A robot rides a handrail and must be halted before each end of the rail. The stop also gives it a repeatable home position. 200 are needed a year.

- Fits a 42.4 mm steel tube, put on from its open end; holds without marking or drilling it.
- Stops the robot at its leading top roller: 26 mm in diameter, 14 mm wide, its axle across the rail and 34.2 mm above the tube's axis.
- A sensor just ahead of that roller reaches down to 39 mm above the tube's axis and must not be touched.
- Felt wipers beside the tube reach 20 mm ahead of the roller's front; nothing round the tube may meet them.
- Load: 115 N along the rail, from the motor at its limit plus the robot's weight on a slope.
- Indoors; people's hands slide over it.

The roller has to be met high up while the collar stays well back, so the piece is a collar with a horn. The horn runs 30 mm ahead of the collar, which leaves 10 mm to the wipers. Its face spans 21.7 to 37.2 mm above the tube's axis: it takes the roller at axle height and passes about 2 mm under the sensor.

The collar is 20 mm long with a 5 mm wall, and slit 2 mm wide below, where an M4 screw closes two lugs. At a friction of 0.2, 115 N needs 290 N of squeeze from each side. The screw sits 55.7 mm from the middle of the wall at the collar's top, and the tube's axis 23.7 mm, so about 125 N in the screw is enough.

At its root the horn is 12 × 15.5 mm and sees about 2 MPa. PA12 printed in powder takes that, is kind to the tube, and makes collar, lugs and horn in one piece without a mould.

Because hands slide over the stop, the collar's rims, the lugs and the horn are rounded by at least 1.5 mm. The lugs stand 2 mm in from both of the collar's rims, and the horn from the rear one, so that the rounding runs on past them there. Only the edges close against the tube and those of the 2 mm slit stay square.

The horn's underside follows the tube, 0.5 mm above it, over its whole length. A horn only 8 mm deep at the tip would do for the roller, but its gap to the tube would narrow from 8 mm there to 2.5 mm at the collar, where a finger can wedge. The roller and the wipers leave room for the deeper horn: the roller still meets its flat face at axle height, 1 mm below the rounded top.

The part in build123d (millimetres):

```python
"""End stop. A slit collar round the rail's axis, y up. Its horn passes under the range sensor and meets a top roller"""

from build123d import *

RAIL_D = 42.4
END_STOP_L, END_STOP_WALL, END_STOP_LUG, END_STOP_SCREW, HORN_L, HORN_W = 20, 5, 20, 32, 30, 12  # at each end of the rail
END_STOP_EDGE, END_STOP_INSET, HORN_GAP = 1.5, 2, 0.5  # for hands: rounded edges, lugs set in from both of the collar's rims and the horn from the rear one, and no room for a finger under the horn
ROLLER_D = 26
ROLLER_Z = (RAIL_D + ROLLER_D) / 2
CLEAR = {2: 2.4, 2.5: 2.9, 3: 3.4, 4: 4.5, 5: 5.5}  # clearance holes


def outline(*corners):
    """A polygon of corners (x, y) or (x, y, radius)."""
    with BuildSketch() as sketch:
        Polygon(*[c[:2] for c in corners], align=None)
        for x, y, radius in (c for c in corners if len(c) > 2):
            fillet(sketch.vertices().sort_by_distance((x, y, 0))[0], radius)
    return sketch.sketch


root, top, tip = RAIL_D / 2 + HORN_GAP, ROLLER_Z + 3, END_STOP_L + HORN_L
with BuildPart() as part:
    Cylinder(RAIL_D / 2 + END_STOP_WALL, END_STOP_L, align=(Align.CENTER, Align.CENTER, Align.MIN))
    fillet(part.edges().filter_by(GeomType.CIRCLE), END_STOP_EDGE)
    with BuildPart() as lugs:
        with Locations((0, 5 - END_STOP_SCREW, END_STOP_L / 2)):
            Box(END_STOP_LUG, 21, END_STOP_L - 2 * END_STOP_INSET)
        fillet(lugs.edges(), END_STOP_EDGE)
    with BuildPart() as horn:
        extrude(Plane.YZ * outline((0, END_STOP_INSET), (top, END_STOP_INSET, 5), (top, tip, 2), (0, tip)), HORN_W / 2, both=True)
        fillet(horn.edges().group_by(Axis.X)[0] + horn.edges().group_by(Axis.X)[-1], END_STOP_EDGE)
        Cylinder(root, 3 * tip, mode=Mode.SUBTRACT)  # its underside follows the rail
    # the rail's bore and the slit
    with BuildSketch():
        Circle(RAIL_D / 2)
        Rectangle(2, RAIL_D, align=(Align.CENTER, Align.MAX))
    extrude(amount=2 * END_STOP_L, both=True, mode=Mode.SUBTRACT)
    with Locations(Plane.YZ * Pos(-END_STOP_SCREW, END_STOP_L / 2)):
        Hole(CLEAR[4] / 2, END_STOP_LUG)

result = part.part
```
